At the rear of a racing quadcopter, one part must hold two radio boards on edge, their antennas and the battery leads against vibration and tugs. It sits on a 2.5 mm shelf that ends 53.5 mm behind the frame's centre, with 6 mm holes at (±4.4, 44.4) and a 12 × 11.2 mm slot with 3.4 mm corners at (0, 30.9), y aft. The boards are 3 mm thick and up to 16 × 15 mm and 12 × 12 mm. The antennas are one 2.6 mm stem and two 1.13 mm wires, all leaving aft; the two leads are 4.5 mm thick. A cover closes over the shelf, and its rear wall has an opening 6.2 mm high from the shelf, 12.6 mm wide at its foot and 11.8 mm at its top. Build 5,000 a year, to be fitted without screws.

Gripping boards, wires and leads all at once suits a soft material, so this is a single TPU moulding. Two pegs snap into the shelf. Their 6.6 mm barbs pass the 6 mm holes because a 3 mm bore lets them give.

Two pockets at y = 39.2 and 44.4, with walls 6.4 mm high, hold the boards on edge. Tapered ribs inside close to 3 mm or less and pinch them. Ahead of the pockets a grommet fills the slot. Its lead ways are 4.2 mm wide, so the 4.5 mm leads are squeezed, though the builder should add a tie to take a hard pull.

A neck 6.4 mm high passes the cover's 6.2 mm opening and is pressed down by it. Behind it, a block carries the 2.6 mm bore for the stem and two 1 mm grooves that grip the thin wires. A slide forms the bore.

CAD program (CadQuery, mm):

```python
"""Tail fitting. Y runs aft from the shelf's rear edge, 53.5 behind the frame's centre, and Z up from the shelf's top.
radio_tray() is drawn with y from the frame's centre, then moved."""

import math

import cadquery as cq

MIDDLE_T = 2.5
QUADRANTS = [(1, 1), (-1, 1), (-1, -1), (1, -1)]
PLAY = 0.2  # round mouldings
DRAFT = 2
SHUT_DRAFT = 3  # on the sides of the antenna wires' grooves
CORE_DRAFT = 0.7
SHELF_END = 53.5
LEAD_Y, LEAD_SLOT, LEAD_SLOT_R = 30.9, (12, 11.2), 3.4  # takes the battery leads' grommet
BARB_LAND = 0.4
TAIL_W, TAIL_FRONT, TAIL_BACK, TAIL_H = 12.8, 0.3, 5.1, 8.5
TAIL_RIDGE = [(-2, TAIL_FRONT), (2, TAIL_FRONT), (2, TAIL_BACK + 0.2), (1.1, 6.1), (-1.1, 6.1), (-2, TAIL_BACK + 0.2)]
TAIL_RIDGE_H, TAIL_RIDGE_CHAMFER = 10.3, 0.7
TAIL_GROOVE_X, TAIL_GROOVE_W, TAIL_GROOVE_DEPTH, TAIL_SLOT_L = 4.8, 1, 4, 0.9  # grip the receiver's two 1.13 mm antenna wires
NECK_W, NECK_H, NECK_FRONT = 7.2, 6.4, -1.9
TAIL_NOTCH_W = 11.8  # the top of the cover's opening, which takes the neck and an antenna wire on each side of it
COAX_D, COAX_Z = 2.6, 3.2  # the video antenna's stem
TRAY_WALL, TRAY_H, TRAY_W = 1.2, 6.4, 13
POCKETS, POCKET_L = [(39.2, 16.2), (44.4, 12.4)], 4  # y and width, for a nano transmitter to 16 x 15 and a receiver to 12 x 12, on edge
GRIP_X, GRIP_FOOT_R, GRIP_TOP_R = 2.7, 0.8, 0.5  # ribs that pinch a board of 3 mm in its sleeve
ANTENNA_WAYS = [(0, 3), (TAIL_GROOVE_X, 1.6), (-TAIL_GROOVE_X, 1.6)]  # x and width of the notches in the rear wall
PEG_AT = (4.4, POCKETS[1][0])
PEG_BORE = 3
PEG_D, PEG_BARB_D, PEG_TIP_D, PEG_L = 5.9, 6.6, 5.4, 4.6
LEAD_WAY, LEAD_PITCH = (8.6, 4.2), 5.2  # two 12 AWG leads of 4.5 pass aslant and pinched; the builder's tie round them, above, takes their pull
GROMMET_LIP = 0.8


def four(point):
    return [(sx * point[0], sy * point[1]) for sx, sy in QUADRANTS]


def both_sides(half):
    return [*half, *[(-x, y) for x, y in reversed(half) if x]]


def level(z):
    return cq.Workplane("XY", origin=(0, 0, z))


def rounded(width, length, radius, y):
    """A rounded rectangle on the shelf's top, centred at y."""
    outline = cq.Sketch().rect(width, length).vertices().fillet(radius)
    return cq.Workplane("XY", origin=(0, y, 0)).placeSketch(outline)


def flared(place, z, width, length, height, draft):
    """A block with sharp corners that widens upward from z."""
    growth = 2 * height * math.tan(math.radians(draft))
    return (
        cq.Workplane("XY", origin=(*place, z))
        .rect(width, length)
        .workplane(offset=height)
        .rect(width + growth, length + growth)
        .loft(ruled=True)
    )


def barbed(stem_d, barb_d, tip_d, grip, length):
    """The outline (r, z) of a peg. Its barb has a back of 45 degrees, so that it strips from the mould."""
    back = grip + (barb_d - stem_d) / 2
    return [(stem_d / 2, 0), (stem_d / 2, grip), (barb_d / 2, back), (barb_d / 2, back + BARB_LAND), (tip_d / 2, length), (0, length)]


def coax_pin():
    return (
        cq.Workplane("XZ")
        .workplane(offset=PLAY - NECK_FRONT)
        .moveTo(0, COAX_Z)
        .circle(COAX_D / 2)
        .extrude(-2 * TAIL_H, taper=-CORE_DRAFT)
    )


def peg_pins():
    """The bores that let the pegs' barbs give way."""
    return (
        cq.Workplane("XY", origin=(0, -SHELF_END, TRAY_WALL))
        .pushPoints(both_sides([PEG_AT]))
        .circle(PEG_BORE / 2)
        .extrude(-TRAY_WALL - PEG_L, taper=CORE_DRAFT)
    )


def radio_tray():
    """The tail fitting's front part, on the shelf: the battery leads' grommet, the radio pockets and the pegs."""
    front, rear_wall = LEAD_Y - LEAD_SLOT[1] / 2 - GROMMET_LIP, POCKETS[-1][0] + POCKET_L / 2
    peg = (
        cq.Workplane("XZ")
        .polyline([(0, 0), *[(r, -z) for r, z in barbed(PEG_D, PEG_BARB_D, PEG_TIP_D, MIDDLE_T, PEG_L)]])
        .close()
        .revolve(360, (0, 0, 0), (0, 1, 0))
        .val()
    )
    tray = rounded(TRAY_W, rear_wall - front, TRAY_WALL, (front + rear_wall) / 2).extrude(TRAY_WALL, taper=1)
    # the floor runs on to the neck, into the cover's opening
    floor_front, floor_back = POCKETS[-1][0], SHELF_END + NECK_FRONT / 2
    tray = tray.union(
        rounded(TAIL_NOTCH_W, floor_back - floor_front, TRAY_WALL, (floor_front + floor_back) / 2).extrude(TRAY_WALL, taper=1)
    )
    for y, width in POCKETS:
        tray = tray.union(
            rounded(width + 2 * TRAY_WALL, POCKET_L + 2 * TRAY_WALL, TRAY_WALL / 2, y).extrude(TRAY_H, taper=CORE_DRAFT)
        )
    rooms = [*[((0, y), width, POCKET_L) for y, width in POCKETS], *[((x, rear_wall), width, 3 * TRAY_WALL) for x, width in ANTENNA_WAYS]]
    for place, width, length in rooms:
        tray = tray.cut(flared(place, TRAY_WALL, width, length, TRAY_H, CORE_DRAFT))
    grip = cq.Solid.makeCone(GRIP_FOOT_R, GRIP_TOP_R, TRAY_H - TRAY_WALL)
    tray = tray.union(
        level(TRAY_WALL)
        .pushPoints([(x, y + dy) for y, _ in POCKETS for x, dy in four((GRIP_X, POCKET_L / 2))])
        .eachpoint(lambda loc: grip.moved(loc), True)
    )
    tray = tray.union(level(0).pushPoints(both_sides([PEG_AT])).eachpoint(lambda loc: peg.moved(loc), True))
    tray = tray.union(
        rounded(*[size - 2 * PLAY for size in LEAD_SLOT], LEAD_SLOT_R - PLAY, LEAD_Y).extrude(-MIDDLE_T - GROMMET_LIP, taper=DRAFT)
    )
    return tray.cut(
        level(0)
        .pushPoints(both_sides([(LEAD_PITCH / 2, LEAD_Y)]))
        .slot2D(*LEAD_WAY, 90)
        .extrude(TRAY_H, both=True, taper=-CORE_DRAFT)
    )


tail = (
    cq.Workplane("XY", origin=(0, TAIL_FRONT, 0))
    .rect(TAIL_W, TAIL_BACK - TAIL_FRONT, centered=(True, False))
    .extrude(TAIL_H, taper=1)
    .union(level(0).polyline(TAIL_RIDGE).close().extrude(TAIL_RIDGE_H, taper=1))
    .faces(">Z")
    .edges("|Y")
    .chamfer(TAIL_RIDGE_CHAMFER)
)
tail = tail.union(
    cq.Workplane("XY", origin=(0, NECK_FRONT, 0))
    .rect(NECK_W, TAIL_FRONT - NECK_FRONT + 1, centered=(True, False))
    .extrude(NECK_H, taper=1)
)
for place in both_sides([(TAIL_GROOVE_X, TAIL_FRONT)]):
    tail = tail.cut(flared(place, TAIL_H - TAIL_GROOVE_DEPTH, TAIL_GROOVE_W, 3 * TAIL_BACK, TAIL_GROOVE_DEPTH, SHUT_DRAFT))
    tail = tail.cut(flared(place, 0, TAIL_GROOVE_W + PLAY, 2 * TAIL_SLOT_L, TAIL_H, 1))
tail = tail.union(radio_tray().translate((0, -SHELF_END, 0)))
tail = tail.cut(coax_pin()).cut(peg_pins())

result = tail
```
